- Joins a plastic scoop to the hinge pin under a lift rod. Datum: pin axis at the rod's middle; the scoop lies in front.
- Pin: 4 mm, with shoulders for its nuts 29 mm either side. Rod, springs and sleeves fill the 26.7 mm either side of the middle. The coils reach 4.75 mm from the axis.
- Scoop: flat underside 5.5 mm below the pin. Its bowl, centred 70 mm forward, is 54.7 mm in radius at that height. M3 screws at ±37 mm, 22 mm forward, and at ±9.5 mm, 11.5 mm forward.
- Each spring has a leg 24 mm out that lifts the scoop. It needs a bearing point 10.1 mm behind and 1.2 mm above the pin, and pushes with up to 14 N.
- The scoop tips 100° down past a rod 22 mm wide.
- A jam pushes 38 N sideways, 127 mm forward. In and out of water; 300 a year.

A jam at the scoop's front is 38 × 0.127 = 4.8 N m about the upright axis. Two ears set wide apart take it best. They are folded up outside springs and sleeves, with inner faces 27 mm from the middle, so each sees only about 87 N. At 1.5 mm thick they leave 0.5 mm to the pin's shoulders, and the nuts can't clamp the hinge.

The flat part lies under the scoop and spreads four screws over 74 mm. Its front edge is an arc of 55.5 mm radius that clears the bowl by 0.8 mm. Behind, it is cut away over 32 mm in the middle, so the rod passes when the scoop tips.

Each ear has an M3 thread 10.1 mm behind the pin. A screw through it reaches inward under the spring's leg, which saves a folded lug.

304 sheet, laser cut and folded, stands daily wetting without a coating that would wear at the hinge.

The part in CadQuery (millimetres):

```python
"""Yoke."""

import math
import cadquery as cq

CLEAR = {3: 3.4, 4: 4.5}
PIN_HOLE = 4.2
LEAF_T = 1.5
TONGUE_TOP = -2
TONGUE_SCREWS = [(-9.5, -11.5), (9.5, -11.5)]
BOWL_WALL = 2
BOWL_Y = -70
RIM_TOP = TONGUE_TOP - LEAF_T
NECK_X = 28
NECK_SCREWS = [(-37, -22), (37, -22)]
YOKE_TOP = RIM_TOP - BOWL_WALL
YOKE_IN, YOKE_ARC, YOKE_WING, YOKE_REAR, YOKE_GAP, YOKE_EAR_FRONT, YOKE_EAR_REAR, YOKE_EAR_TOP = 27, 55.5, 41, -5, 16, -7, 14.5, 5.5
WIRE = 1
COIL_R = 4.25
LEG_LEAN = 45
LUG_ALONG = 8  # where the long leg bears on its screw


def mirrored(points):
    return [*points, *[(-x, y) for x, y in reversed(points) if x]]


LEAN = math.radians(LEG_LEAN)
LEG_WAY = cq.Vector(0, math.sin(LEAN), math.cos(LEAN))
LEG_OUT = cq.Vector(0, math.cos(LEAN), -math.sin(LEAN))  # from the pin to where the long leg leaves the coil
LUG = LEG_OUT * (COIL_R + WIRE / 2 + 1.5) + LEG_WAY * LUG_ALONG

t = LEAF_T
root, notch, front = YOKE_IN - 2 * t, YOKE_EAR_FRONT - t, NECK_SCREWS[0][1] - 6

plate = (
    cq.Workplane("XY", origin=(0, 0, YOKE_TOP))
    .polyline(mirrored([(YOKE_GAP, YOKE_REAR), (YOKE_GAP, YOKE_EAR_REAR), (root, YOKE_EAR_REAR), (root, notch), (NECK_X + 3, notch), (YOKE_WING, NECK_SCREWS[0][1] + 2), (YOKE_WING, front)]))
    .close()
    .extrude(-t)
    .pushPoints([(0, BOWL_Y)])
    .circle(YOKE_ARC)
    .cutThruAll()
    .pushPoints(TONGUE_SCREWS + NECK_SCREWS)
    .circle(CLEAR[3] / 2)
    .cutThruAll()
)

# folded ear, with an inside radius of one sheet thickness
ear = (
    cq.Workplane("XZ", origin=(0, YOKE_EAR_FRONT, 0))
    .moveTo(YOKE_GAP, YOKE_TOP)
    .lineTo(YOKE_IN - t, YOKE_TOP)
    .tangentArcPoint((t, t))
    .lineTo(YOKE_IN, YOKE_EAR_TOP)
    .lineTo(YOKE_IN + t, YOKE_EAR_TOP)
    .lineTo(YOKE_IN + t, YOKE_TOP + t)
    .tangentArcPoint((-2 * t, -2 * t))
    .lineTo(YOKE_GAP, YOKE_TOP - t)
    .close()
    .extrude(YOKE_EAR_FRONT - YOKE_EAR_REAR)
    .edges("|X")
    .edges(">Z")
    .fillet(3)
)

pins = (
    cq.Workplane("YZ")
    .circle(PIN_HOLE / 2)
    .moveTo(LUG.y, LUG.z)
    .circle(1.5)  # M3
    .extrude(YOKE_WING, both=True)
)

result = plate.union(ear).union(ear.mirror("YZ")).cut(pins)
```
